A toothed-belt axis, 80 mm wide and 650 mm long, must lie on a straight support across a portal. Take the support's middle as datum. The axis is held at its ends by four M6 screws from above, 313 mm either way along the support and 20 mm either side of its centre line, and its seat is 40 mm above two ledges. The ledges are 40 mm wide, run at right angles to the support and are centred 258 mm from the middle. Each has a slot on top for a sliding M6 nut; in that slot an M8 screw head sits 17 mm from the support's centre line, toward the portal's window. The gantry weighs up to 340 N and pushes along the support with up to 600 N. Make 20 a year.

The axis's screws stand 40 mm apart across the beam, which is the slot spacing of 80 x 40 mm profile. Laid flat, it gives the 40 mm height and a slot under each row of screws, so the axis needs no holes in the beam and can be shifted along it.

With all 340 N at mid-span, the moment is 340 x 0.516 / 4 = 44 Nm, small for this section and shared with the axis's own body.

Each ledge gets one M6 screw through a 6.6 mm hole, opened to 13 mm at the top slot so that the head sits below the axis. The holes lie only in the row away from the window, because the other row would land on the ledges' M8 heads. The beam is sawn to 642 mm, which leaves 4 mm at each end for a plastic cap flush with the axis.

CAD program (FreeCAD, mm):

```python
"""Cross beam."""

import FreeCAD as App
import Part
from FreeCAD import Vector

X, Y, Z = Vector(1, 0, 0), Vector(0, 1, 0), Vector(0, 0, 1)
SIDES = (-1, 1)
CLEAR = {2.5: 2.9, 3: 3.4, 4: 4.5, 5: 5.5, 6: 6.6, 8: 9, 12: 13.5}
SHEET = 2
PROFILE = 40
SLOT = 8.2
SLOT_LIP = 4.3
SLOT_FLOOR = 12
CORE = 6.8
PROFILE_VOID = 5.5
PORTAL_HALF = 280
UPRIGHT_Y = PORTAL_HALF - SHEET - PROFILE / 2
CROSS = {"half": 255, "head": 70}
BEAM_CAP = 4
BEAM_HALF = CROSS["half"] + CROSS["head"] - BEAM_CAP


def holes(places, d, depth):
    """A cylinder going down from each place."""
    return [Part.makeCylinder(d / 2, depth, place, -Z) for place in places]


def slot_profile(span, cells=1):
    """Slot 8 profile, 40 x 40 or, with two cells along u, 80 x 40."""
    start, length = span[0], span[1] - span[0]
    half, cores = PROFILE / 2, [(k - (cells - 1) / 2) * PROFILE for k in range(cells)]
    width = cells * PROFILE

    def prism(points):
        corners = [Vector(u, start, v) for u, v in points]
        return Part.Face(Part.makePolygon(corners + corners[:1])).extrude(Y * length)

    def bore(u, v, d):
        return Part.makeCylinder(d / 2, length, Vector(u, start, v), Y)

    bar = Part.makeBox(width, length, PROFILE, Vector(-width / 2, start, -half))
    bar = bar.makeFillet(4, [e for e in bar.Edges if e.BoundBox.YLength > length / 2])

    flank = [(SLOT / 2, half), (SLOT / 2, half - SLOT_LIP), (10, half - SLOT_LIP), (10, 11.4), (6.6, half - SLOT_FLOOR)]
    slot = prism([(-u, v) for u, v in flank] + flank[::-1])
    slots = [(u, turn) for u in cores for turn in (0, 180)] + [(cores[0], 90), (cores[-1], -90)]
    cuts = [slot.rotated(Vector(0, 0, 0), -Y, turn).translated(X * u) for u, turn in slots]
    cuts += [bore(u, 0, CORE) for u in cores]
    cuts += [bore(i * (width / 2 - 5), j * (half - 5), PROFILE_VOID) for i in SIDES for j in SIDES]
    if cells == 2:
        void = [(7.7, -17.5), (7.7, -10.7), (12, -6.6), (12, 6.6), (7.7, 10.7), (7.7, 17.5)]
        cuts.append(prism(void + [(-u, -v) for u, v in void]))
    return bar.cut(cuts)


def beam_screws(z):
    return [Vector(PROFILE / 2, side * UPRIGHT_Y, z) for side in SIDES]


piece = slot_profile((-BEAM_HALF, BEAM_HALF), 2)
piece = piece.cut(holes(beam_screws(PROFILE / 2), CLEAR[6], PROFILE))
piece = piece.cut(holes(beam_screws(PROFILE / 2), 13, SLOT_LIP))

result = piece.removeSplitter()
Part.show(result)
```
